An underwater camera looks through a flat pane at the front of a round aluminium housing, at up to 200 m depth (2 MPa). The housing is 75 mm across, and eight M2.5 screws on a 68 mm circle hold a front ring over the pane. Behind the pane the housing has a clear opening of 48 mm, round which a ledge can be cut to suit. An O-ring of 2 mm cord has to seal round the pane's edge. The picture must be undistorted, and a scratched pane must be cheap to replace. Yearly need is 100.

Cast acrylic is clear, tough and easily polished again, and 100 a year can be turned from rod, parted off, faced and polished.

The thickness follows from the pressure over the 48 mm opening. For a simply supported disc of 10 mm, the stress is 1.26 × 2 × (24 / 10)² = 14.5 MPa, about a fifth of the short-term strength of acrylic. At 8 mm it would be 23 MPa, too much for a plastic that creeps.

A diameter of 58 mm gives a ledge nearly 5 mm wide. The sea's 5,300 N then press on it with about 7 MPa. It also leaves room for the O-ring between the pane's edge and the screws. The rear edge is chamfered by 0.4 mm and the front edge by 0.2, so neither chips nor cuts the ring.

CAD program (FreeCAD, mm):

```python
"""Camera window."""

import FreeCAD as App
import Part
from FreeCAD import Vector

EDGE = 0.4
WINDOW_D = 58
WINDOW_T = 10

d = WINDOW_D
t = WINDOW_T

pane = Part.makeCylinder(d / 2, t, Vector(0, 0, -t))
pane = pane.makeChamfer(EDGE, [e for e in pane.Edges if abs(e.CenterOfMass.z + t) < 1e-4])
pane = pane.makeChamfer(0.2, [e for e in pane.Edges if abs(e.CenterOfMass.z) < 1e-4])

result = pane
Part.show(result)
```
